At the end of each arm of a 250 g drone this piece takes the knocks and serves as a landing foot. From the motor's axis, with z = 0 on the arm's underside, the arm is 3.5 mm thick and ends in a tip 5 mm wide from x = 8.1 to x = 11.8, its corners rounded to 1.5 mm radius; the motor's two outer M2 screws pass up through the arm at (4.2, ±4.2), may be used here too, and must still clamp the motor hard without coming near its windings, which start 3.1 mm above the arm. The rotor, 19 mm across, turns 2.7 mm above the arm, screw heads under the craft's body hang down to z = -3.3 and must stay off the ground, and the yearly need is 12,000.

It must be tough and soft, so it is TPU, injection moulded. The mould parts at the top of the sole, and above it the walls round the tip have 1 degree of draft.

A nose with 1.3 mm walls, which thin to 0.9 mm at the top of the facets, wraps the arm's tip with 0.1 mm of play and rises 0.7 mm above the arm, well under the rotor. Nose and foot reach down to z = -4, which keeps the body's screw heads 0.7 mm off flat ground. The toe slopes back underneath, and both corners of the tip have facets.

Two ears take the motor's outer screws. An ordinary head pressing on soft plastic would let the motor work loose. I use shoulder screws, 3 mm across and 2.5 mm long at the shoulder, in ears 2.7 mm thick. The head squeezes the ear by 0.2 mm, then the shoulder seats on the arm and clamps the motor hard. The 5.5 mm thread ends 1.1 mm short of the windings.

The part in FreeCAD (millimetres):

```python
"""Bumper. Along x from the motor's axis: a nose round the arm's tip, on a sole with two ears and a foot.
Here z = 0 is the ground; the arm's underside, which is the brief's z = 0, lies at z = 4."""

import math

import FreeCAD as App
import Part
from FreeCAD import Vector

PLATE_T = 2
Z_BOTTOM = 2  # underside of the bottom plate
Z_ARM = Z_BOTTOM + PLATE_T
CORNERS = [(1, 1), (-1, 1), (-1, -1), (1, -1)]  # signs of x and y; the first and the last give the motor's outer screws
SHOULDER_D = 3
SHOULDER_L = 2.5
ARM_TIP_W, ARM_TIP_L = 5, 11.8
MOTOR_PCD = 12  # four M2 on a 12 mm circle, the face of a 1505 motor
MOTOR_HOLE = MOTOR_PCD / 2 * math.cos(math.radians(45))
BUMPER_WALL, BUMPER_TOP, BUMPER_PLAY = 1.3, 8.2, 0.1
EAR_R, EAR_SQUEEZE = 2.7, 0.2  # the screw's shoulder seats on the arm when its head has squeezed the ear so far
SOLE_T = SHOULDER_L + EAR_SQUEEZE
FOOT_W, FOOT_FROM, NOSE_FROM, TOE, TOE_H, FACET = 3.6, 3.5, 8.4, 3.2, 2.8, 1.9
DRAFT = 1


def four(x, y):
    return [(sx * x, sy * y) for sx, sy in CORNERS]


def outline(z, corners):
    """A closed wire at height z through corners (x, y, radius)."""
    points = [Vector(x, y, z) for x, y, _ in corners]
    bends = []  # start, middle and end of the arc at each corner
    for i, point in enumerate(points):
        radius = corners[i][2]
        back = (points[i - 1] - point).normalize()
        ahead = (points[(i + 1) % len(points)] - point).normalize()
        angle = back.getAngle(ahead) / 2
        setback = radius / math.tan(angle)
        inward = (back + ahead).normalize()
        bends.append((point + back * setback,
                      point + inward * (radius / math.sin(angle) - radius),
                      point + ahead * setback))
    edges = []
    for i, bend in enumerate(bends):
        edges.append(Part.LineSegment(bends[i - 1][2], bend[0]).toShape())
        if corners[i][2] > 0:
            edges.append(Part.Arc(*bend).toShape())
    return Part.Wire(edges)


MOTOR_HOLES = four(MOTOR_HOLE, MOTOR_HOLE)


def bumper_plan(z, start, end, half, facet):
    """A level of the bumper's nose: square toward the motor, with a facet on each corner of the tip."""
    side = [(start, half, 0), (end - facet, half, 0.8), (end, half - facet, 0.8)]
    return outline(z, [(x, -y, r) for x, y, r in side] + side[::-1])


def bumper_pocket(z, end, half):
    return outline(z, [(NOSE_FROM - 1, -half, 0), (end, -half, 1.5), (end, half, 1.5), (NOSE_FROM - 1, half, 0)])


end, half = ARM_TIP_L + BUMPER_PLAY, ARM_TIP_W / 2 + BUMPER_PLAY
lean = (BUMPER_TOP - Z_ARM) * math.tan(math.radians(DRAFT))
ears, wall = MOTOR_HOLES[::3], BUMPER_WALL

# nose
bumper = Part.makeLoft([bumper_plan(0, NOSE_FROM - 0.8, end + wall - TOE, half + wall - 1.2, FACET - 0.7),
                        bumper_plan(TOE_H, NOSE_FROM - 1, end + wall - lean, half + wall - lean, FACET),
                        bumper_plan(Z_ARM, NOSE_FROM - 1, end + wall, half + wall, FACET)], True, True)
rim = Part.makeLoft([bumper_plan(Z_ARM, NOSE_FROM, end + wall, half + wall, FACET),
                     bumper_plan(BUMPER_TOP, NOSE_FROM + 0.6, end + wall - lean, half + wall - lean, FACET)], True, True)
pocket = Part.makeLoft([bumper_pocket(Z_ARM, end, half), bumper_pocket(BUMPER_TOP, end + lean, half + lean)], True, True)
bumper = bumper.fuse(rim).cut(pocket)

# sole with its ears, and foot
sole = [Part.makeCylinder(EAR_R, SOLE_T, Vector(x, y, Z_ARM - SOLE_T)) for x, y in ears]
sole.append(Part.makeBox(NOSE_FROM - 0.6 - FOOT_FROM, 2 * half + 1, SOLE_T,
                         Vector(FOOT_FROM, -half - 0.5, Z_ARM - SOLE_T)))
foot = Part.makeLoft([outline(z, [(x, -w, 0), (NOSE_FROM, -w, 0), (NOSE_FROM, w, 0), (x, w, 0)])
                      for z, x, w in ((0, FOOT_FROM + 1, FOOT_W / 2 - 0.3), (Z_ARM - SOLE_T, FOOT_FROM, FOOT_W / 2))],
                     True, True)
bumper = bumper.multiFuse(sole + [foot]).removeSplitter()

# screw holes
for x, y in ears:
    bumper = bumper.cut(Part.makeCylinder(SHOULDER_D / 2, Z_ARM + 1, Vector(x, y, 0)))

result = bumper
Part.show(result)
```
